Twenty-five upright wafers ride up and down at 200 mm/s on a head that this column joins to a vertical slide, and they must not shake. From the middle of the slide's table, the table's face is 81 mm high and 86 wide, but only as a strip 12 mm wide along each side, with four M6 threads at ±23 upward and ±37 across; the slide's cover runs between the strips and on above them, only 3 mm behind that face. The head's underside lies 472 mm higher, with two M6 clearance holes at ±30 across and 29 mm in front of the table's face; head and wafers weigh 5.5 kg, with their centre 115 mm above that underside and 71 mm in front of the table's face, the work is done in clean air, and 24 columns are needed a year.

The column stands over the slide's cover, which 3 mm would barely clear. So it touches the table only with a foot 75 mm high and 14 thick; the rest stands 17 mm off the cover.

The section is a solid 94 x 30 mm, with its middle 29 mm in front of the table, right under the head's holes. Those are M6 threads in the top end. Stiffness decides the 30 mm: the column bends over the 432 mm above its foot, and the load's centre gives 1 mm for about 270 N, so 5.5 kg rocks at about 35 Hz. At half the thickness it would be below 20 Hz, where starts and stops could set the wafers rattling.

It weighs about 4 kg, little for a slide, so hollowing isn't worth the milling. One block of 6061 is milled, tapped in its end in a jig and anodised. The table's screws sit in deep counterbores, with 13 mm under their heads.

The model, in FreeCAD:

```python
"""Pusher column. The middle of the slide's table is at x = y = 0, and its face at z = 51."""

import FreeCAD as App
import Part
from FreeCAD import Vector

HAND_Y = 1240  # middle of the head, from front to back
SPINE_Y = 1375
COARSE, CLEARANCE, CAP_HEAD = 1, 6.6, 10  # M6
PILOT = 2
UP, RIGHT = Vector(0, 0, 1), Vector(1, 0, 0)


def both(half, middle=0):
    return (middle - half, middle + half)


def bore(d, z0, z1, seats, out):
    """Cylinders from z0 to z1 of each seat, along out."""
    return [Part.makeCylinder(d / 2, z1 - z0, seat + out * z0, out) for seat in seats]


def clear(grip, sink, seats, out):
    """Clearance holes for a set of screws, counterbored for their heads."""
    return bore(CLEARANCE, -grip, 0, seats, out) + bore(CAP_HEAD + 1, 0, sink, seats, out)


def tap(m, length, grip, seats, out):
    """Blind tapped holes for a set of screws, with the tap drill running on."""
    end = length + 2 * COARSE
    return bore(m, -end, -grip, seats, out) + bore(m - COARSE, -end - 3 * COARSE, -end, seats, out)


TABLE_L = 110
WING_TOP = 51
WING_SEATS = [Vector(x, y, WING_TOP + 13) for x in both(23) for y in both(37)]
OVERRUN = 10  # the slide's spare travel at each end
BED_T = 15
BED_Y = SPINE_Y + PILOT - BED_T  # face of the bed that carries the slide
PUSH_Z = 428
PUSHER_Z = 965  # underside of its head

# x runs up the column and z out from the bed
top = PUSHER_Z - (PUSH_Z + TABLE_L / 2 + OVERRUN)
head_seats = [Vector(top + 4, y, BED_Y - HAND_Y - 42) for y in both(30)]

corners = [(-35, 0), (40, 0), (40, 14), (top, 14), (top, 44), (-35, 44)]
points = [Vector(x, -47, WING_TOP + z) for x, z in corners]
column = Part.Face(Part.makePolygon(points + points[:1])).extrude(Vector(0, 94, 0))
column = column.cut(clear(13, 35, WING_SEATS, UP) + tap(6, 16, 4, head_seats, RIGHT))

result = column
Part.show(result)
```
